Design a removable cover for the opening under a roller deck. It keeps dirt off the cables in the chassis. Nobody stands on it.

X runs from the vehicle's rear end and Y from its middle, on the flat chassis top. The front deck takes the same cover, turned half round about X 1395, Y 0.

- Opening: X 345 to 1300, Y ±650. Two bulkheads cross it 6 mm below the top, at X 475 and 825. Under the front deck only one does, at X 730 of the turned cover.
- Deck pads limit the room to X 107 to 1343; the chassis ends at Y ±725.
- Six tapped M6 holes: X 160, 440 and 1050, Y ±680.
- A motor foot stands at X 228 to 328, Y -66 to 219, and shifts ±7 mm along Y. Its motor reaches over the cover to X 586, 37 mm above the chassis top. Deck and motor come off before the cover.
- A sensor guard stands at X 1090 to 1330, Y -626 to -544, with the chassis closed beneath it.
- Cables rise at (160, 340), (400, -60) and (1210, -504), through grommets for 32 mm holes.

Dry hall. 40 a year.

With no load to carry, 2 mm sheet is enough. It may sag a few millimetres over the opening, but the bulkheads 6 mm below catch it. Galvanised DX51D needs no paint in a dry hall. The cover is one flat laser-cut piece of 1,205 x 1,420 mm without bends.

A window of 112 x 308 mm surrounds the motor foot. It leaves 12 mm at each end along Y, so 5 mm remains when the foot is shifted fully. One corner is cut away round the sensor guard, with gaps of 4 and 5 mm. Guard and motor foot therefore stand on the chassis itself and not on thin sheet.

The screw holes are 6.6 mm for M6, and the three cable holes 32 mm for their grommets. The upper edges are broken by 0.4 mm.

The part in build123d (millimetres):

```python
"""Floor cover."""

from functools import cache
from math import cos, radians
from build123d import *

Z = Vector(0, 0, 1)
SIDES = (-1, 1)
FREE = {3: 3.4, 4: 4.5, 5: 5.5, 6: 6.6, 8: 9, 10: 11, 12: 13.5}  # ISO 273 clearance holes
COVER_T = 2
BREAK = 0.4  # cut edges that a hand meets are ground off by so much, at 45 degrees
HALF_WIDTH = 725
TOW_D = 30
BULKHEAD_WAY, DRIVER_WAY = 90, 28
OPEN_HOLES = (TOW_D, BULKHEAD_WAY, DRIVER_WAY)
DROP_D = 32
FLOOR_COVER_X, FLOOR_COVER_Y = (125, 1330), 710
FLOOR_SCREWS = [(x, s * 680) for x in (160, 440, 1050) for s in SIDES]
LINK_GUARD_X = (1090, 1330)
LINK_GUARD_Y = (626, 544)
LINK_X = 1210
LINK_LEAD_Y = 504
CHAIN_PITCH = 19.05
DRIVE_LINKS, CHAIN_ANGLE = 7, 55
DECK_MOTOR_X = 236
DECK_MOTOR_Y = DRIVE_LINKS * CHAIN_PITCH * cos(radians(CHAIN_ANGLE))
BRACKET_FOOT = (92, 142)
TRUNK_DROP = (160, 340)
MOTOR_DROP = (400, -60)


def about(middle, size):
    """The two ends of a size that is centred on middle."""
    return middle - size / 2, middle + size / 2


def rect(u, v, r=0, mode=Mode.ADD):
    """A rectangle between two pairs of limits, in the open sketch."""
    with Locations((sum(u) / 2, sum(v) / 2)):
        w, h = abs(u[1] - u[0]), abs(v[1] - v[0])
        RectangleRounded(w, h, r, mode=mode) if r else Rectangle(w, h, mode=mode)


def window(u, v, r=5):
    rect(u, v, r, Mode.SUBTRACT)


def holes(points, d):
    """Round holes in the open sketch."""
    with Locations(*points):
        Circle(d / 2, mode=Mode.SUBTRACT)


def outermost(piece, way):
    """The flat faces that look that way and lie furthest out."""
    return piece.faces().filter_by(Plane((0, 0, 0), z_dir=way)).group_by(Axis((0, 0, 0), way))[-1]


def rims(piece, *ways):
    """The edges of the outermost faces, without those of the round holes that screws, grommets and spigots fill."""
    return ShapeList({edge: None for way in ways for face in outermost(piece, way) for edge in face.edges() if not edge.is_closed or round(2 * edge.radius) in OPEN_HOLES})


def break_edges(edges, size):
    """Chamfers edges of the open piece; size 0 leaves it as the laser cuts it."""
    if size:
        chamfer(edges, size)


@cache
def make_floor_cover(edge=BREAK):
    with BuildPart() as cover:
        with BuildSketch():
            rect(FLOOR_COVER_X, (-FLOOR_COVER_Y, FLOOR_COVER_Y), 5)
            window((LINK_GUARD_X[0] - 5, FLOOR_COVER_X[1] + 20), (-HALF_WIDTH - 20, 4 - LINK_GUARD_Y[1]))
            window((DECK_MOTOR_X - 14, DECK_MOTOR_X + BRACKET_FOOT[0] + 6), about(DECK_MOTOR_Y, 2 * BRACKET_FOOT[1] + 24))
            holes(FLOOR_SCREWS, FREE[6])
            holes([TRUNK_DROP, MOTOR_DROP, (LINK_X, -LINK_LEAD_Y)], DROP_D)
        extrude(amount=COVER_T)
        break_edges(rims(cover, Z), edge)
    return cover.part


result = make_floor_cover()
```
